In a drone that hovers nose up, the 445 g battery hangs by straps under a plywood tray and tries to slide aft. Two identical stops, 44 apart, must hold it. Measured from the tray's underside, the battery reaches 68 down; its rear face is 32 ahead of a plywood bulkhead. The tray is 1.5 thick and may be drilled.

A tail landing can multiply the weight by about 8.5. Two battery leads, 3.4 across, have to cross sideways behind the battery, 15 to 21 below the tray. The battery is pushed up into place from below, often by feel. Yearly need: 200.

In the hardest landing the battery presses with 0.445 x 9.81 x 8.5 = 37 N, about 19 N on each stop. That is little, so each stop is a light strut that passes the push to the bulkhead.

It is 31.4 long, which leaves 0.5 in front for the battery and a thin glue line behind. It hangs 43 down, past the battery's mid-height at 34, so the pack can't tip over its lower end.

The section is a 0.8 web with 1 mm rims, 8 wide. A 19.5 hole through the middle saves mass and lets the two leads pass. The lower front corner slopes back 3 over a height of 5, to guide the battery in from below.

A 4 mm peg through the tray locates the stop while its glue sets. Nylon powder printing gives web, rims and peg in one piece.

The part in build123d (millimetres):

```python
"""Battery stop. Between battery and aft bulkhead, pegged in the tray: in the hover, and at a landing, the battery stands on two of them."""

from build123d import *

PLATE = 1.5
AFT_Y = 160
WEB = 0.8
BATTERY = (78, 46, 68)
BATTERY_AT = (-11, 105)
STOP_W = 8
STOP_H = 43
STOP_PLAY = 0.5
STOP_PEG = 4
MID = (Align.CENTER, Align.CENTER, Align.MIN)
STOP_L = AFT_Y - BATTERY_AT[1] - BATTERY[1] / 2 - STOP_PLAY

half = STOP_L / 2
with BuildPart() as stop:
    with BuildSketch(Plane.YZ) as side:
        Polygon((-half, 5 - STOP_H), (3 - half, -STOP_H), (half - 0.1, -STOP_H), (half - 0.1, -0.1), (-half, -0.1), align=None)
    extrude(amount=STOP_W / 2, both=True)
    with BuildSketch(Plane.YZ.offset(WEB / 2), Plane.YZ.offset(-WEB / 2 - STOP_W)):
        add(side.sketch_local)
        offset(amount=-1)
    extrude(amount=STOP_W, mode=Mode.SUBTRACT)
    with Locations(Location((0, 0, -STOP_H / 2), (0, 90, 0))):
        Cylinder(half - 6, STOP_W, mode=Mode.SUBTRACT)
    with Locations((0, 0, -0.5)):
        Cylinder(STOP_PEG / 2, PLATE + 0.5, align=MID)

result = stop.part
```
